A robot has a loose steel lock pin for service. In daily use it must hang on the outside of the column, where the fitter finds it and where it can't fall out as the column turns.

- Pin: 24 mm in diameter, 500 long, 1.8 kg. An 8 mm cross handle, 80 mm long, sits 12 mm from its top end.
- Place: the flat side wall of the column. The pin hangs upright, and its handle lies parallel to the wall.
- Room: a cable duct begins 92 mm to one side of the pin's axis; a hanging conduit passes 104 mm out from the wall.
- The pin is lifted out upward by hand, without tools.
- It turns with the column at 90 degrees a second, in dust.
- Sixty a year are needed.

The handle is a ready-made hook: any upright sleeve narrower than 80 mm will carry the pin by it. I take square tube, 32 mm with a 3 mm wall, sawn 80 mm long. Its flat side lies against the column, and the 6 mm corners leave a groove for the weld. Round tube would touch only along a line.

The 26 mm inside leaves 1 mm round the pin, so it drops in easily. Over 80 mm of guide, the 2 mm of total play lets the pin lean by 2/80. At its lower end, some 400 mm further down, that is about 10 mm, so it can't swing out to the conduit.

Both ends are open, and dust falls through. There are no holes and no folds. S235 welds readily to the column.

CAD program (CadQuery, mm):

```python
"""Pin holster, drawn lying down: x runs along the upright tube, and the side on z = 0 goes against the column."""

import cadquery as cq

HOLSTER_W = 32
HOLSTER_WALL = 3
HOLSTER_R = 6
HOLSTER_L = 80


length = HOLSTER_L
width = HOLSTER_W
height = HOLSTER_W
wall = HOLSTER_WALL
radius = HOLSTER_R

bore = (
    cq.Workplane("YZ", origin=(0, 0, height / 2))
    .rect(width - 2 * wall, height - 2 * wall)
    .extrude(length)
    .edges("|X")
    .fillet(radius - wall)
)

piece = (
    cq.Workplane("YZ", origin=(0, 0, height / 2))
    .rect(width, height)
    .extrude(length)
    .edges("|X")
    .fillet(radius)
    .cut(bore)
)

result = piece
```
